- Task: cover the live connection bars at the rear of a servo motor's winding, and keep loose leads away from the turning brake armature behind them.
- Datum: motor axis and the top face of the connection ring, 131.5 mm outside and 89 mm inside.
- Three upright terminals, 3.2 mm thick, end 6 mm above the datum. They stand 61.5 mm from the axis, 30° apart. Their leads are 2.3 mm thick.
- A 3.2 mm sensor lead rises 56 mm from the axis, 30° beside the first terminal.
- Armature: 100 mm across, 12.5 to 18.5 mm above the datum, up to 6000 rpm. The fixed brake body, also 100 mm, starts at 18.8 mm.
- Shield wall around the leads: at least 66 mm from the axis.
- 600 V, 155 °C, resin.
- 10,000 a year.

Two jobs, a lid and a fence, fit in one injection moulding of PPS with 40% glass.

The lid is a flat ring 1.5 mm thick. A 2 mm lip drops into the connection ring's bore and centres it. From the lid rises a sleeve with a 102 mm bore, about 1 mm clear of the armature all round. At 23.5 mm it reaches 4.7 mm over the fixed brake body, so no lead can slip through the gap between them. Outside the sleeve more than 13 mm remain for the leads.

Each terminal passes a 3.7 mm hole in a collar 10 mm high. The collar ends 4 mm above the terminal, so it steadies the lead where it would otherwise bend at the crimp. The sensor's lead has a plain hole. Sleeve and holes taper by 0.6° for the mould.

The part in CadQuery (millimetres):

```python
"""Lead guard. The connection ring's lid. A collar stays each terminal and its lead, and a sleeve reaches over the brake's armature on to its body."""

from math import cos, radians, sin, sqrt, tan
import cadquery as cq

DRAFT_LONG = 1
LEAD_IN = 0.5
TEETH, FIRST_TOOTH = 12, 105
TOOTH_ANGLE = 360 / TEETH
TOOTH_W = 14
LINER_T = 0.25
LINER_PLAY = 0.02
LINED = LINER_PLAY + LINER_T
DRAFT_PLASTIC = 0.6
WIRE_ENAMELLED = 1.4
WIRE_PITCH, FIRST_LANE, LAYER_TURNS = 1.42, 49.2, (9, 9, 8, 4)  # a straight lane of 3.2 stays free between two coils, for a winding needle of 2.4
START_JOG, END_JOG = (-2, 3), (6, 9)  # how far each lead steps along its tooth, and how far behind the stack
SENSOR_D = 3.4
PHASES = 3
RING_BORE = 89
RING_OD = 131.6
RING_LIP = 2
RING_PLAY = 0.1
TERMINAL_OFFSET = 3.6
GUARD_BORE, GUARD_WALL, GUARD_L, GUARD_COLLAR_H, GUARD_HOLE = 102, 1.5, 23.5, 10, 3.7


def slope(length, angle):
    return length * tan(radians(angle))


def turned(point, angle):
    """The point (x, y, ...) turned about the origin."""
    x, y, *rest = point
    c, s = cos(radians(angle)), sin(radians(angle))
    return (x * c - y * s, x * s + y * c, *rest)


def boss(diameter, length, angle):
    """A cone of that diameter at z = 0 that widens toward z = length; a negative angle makes a core pin."""
    return cq.Solid.makeCone(
        diameter / 2,
        diameter / 2 + slope(abs(length), angle),
        abs(length),
        cq.Vector(0, 0, 0),
        cq.Vector(0, 0, length),
    )


COIL_ANGLES = [FIRST_TOOTH - k * TOOTH_ANGLE for k in range(TEETH)]  # from the star point to the phase leads


def coil_runs():
    """Where the wire runs through the slots beside a tooth that lies along x. It changes lane in front and climbs a layer behind."""
    def run(side):
        return cq.Vector(FIRST_LANE + lane * WIRE_PITCH, side * (TOOTH_W / 2 + LINED + WIRE_ENAMELLED / 2 + layer * WIRE_PITCH))

    lane, runs = 0, []
    for layer, turns in enumerate(LAYER_TURNS):
        for _ in range(turns):
            runs.append(run(1))
            lane += -1 if layer % 2 else 1
            runs.append(run(-1))
    return runs


COIL_START = coil_runs()[0] + cq.Vector(START_JOG[0], 0)
COIL_END = coil_runs()[-1] + cq.Vector(END_JOG[0], 0)


def sensor_place():
    """On the middle of the slot between the first two coils, against the first one's last turn."""
    x, y, _ = turned(coil_runs()[-1].toTuple(), TOOTH_ANGLE / 2)
    return turned((x - sqrt(((SENSOR_D + WIRE_ENAMELLED) / 2) ** 2 - y * y), 0), FIRST_TOOTH - TOOTH_ANGLE / 2)


def coil_tips(tip, angles):
    return [turned((tip.x, tip.y), angle) for angle in angles]


def link_arc():
    """From the end of a coil that lies along x, inward to the start of the next coil of its phase."""
    start, end = COIL_END, cq.Vector(*turned(COIL_START.toTuple(), -PHASES * TOOTH_ANGLE))
    middle = (start.normalized() + end.normalized()).normalized() * ((start.Length + end.Length) / 2)
    return cq.Edge.makeThreePointArc(start, middle, end)


TERMINAL = link_arc().positionAt(TERMINAL_OFFSET / link_arc().Length())
TERMINAL_ANGLES = COIL_ANGLES[:-PHASES - 1:-1]

bore, outer, lip, lean = GUARD_BORE / 2, RING_OD / 2 - RING_PLAY, RING_BORE / 2, slope(GUARD_L, DRAFT_PLASTIC)
inner, sleeve = lip - GUARD_WALL, bore + GUARD_WALL + lean
terminals = coil_tips(TERMINAL, TERMINAL_ANGLES)

collar = boss(GUARD_HOLE + 2 * GUARD_WALL, GUARD_WALL - GUARD_COLLAR_H, DRAFT_LONG)
collars = (
    cq.Workplane("XY", origin=(0, 0, GUARD_COLLAR_H))
    .pushPoints(terminals)
    .eachpoint(lambda loc: collar.moved(loc), True)
)
hole = boss(GUARD_HOLE, GUARD_COLLAR_H, DRAFT_PLASTIC)
holes = (
    cq.Workplane("XY")
    .pushPoints([*terminals, sensor_place()])
    .eachpoint(lambda loc: hole.moved(loc), True)
)

guard = (
    cq.Workplane("XZ")
    .polyline([(inner, -RING_LIP), (lip - LEAD_IN, -RING_LIP), (lip, LEAD_IN - RING_LIP), (lip, 0), (outer, 0), (outer, GUARD_WALL), (sleeve, GUARD_WALL),
               (sleeve - lean, GUARD_L), (bore + lean, GUARD_L), (bore, GUARD_WALL), (inner + lean, GUARD_WALL)])
    .close()
    .revolve(360, (0, 0, 0), (0, 1, 0))
    # the sleeve's two roots and the mouth of its bore
    .edges("%CIRCLE")
    .filter(lambda e: any(abs(e.radius() - r) < 0.01 for r in (sleeve, bore + lean, bore)))
    .fillet(LEAD_IN)
    .union(collars)
    .cut(holes)
)

result = guard
```
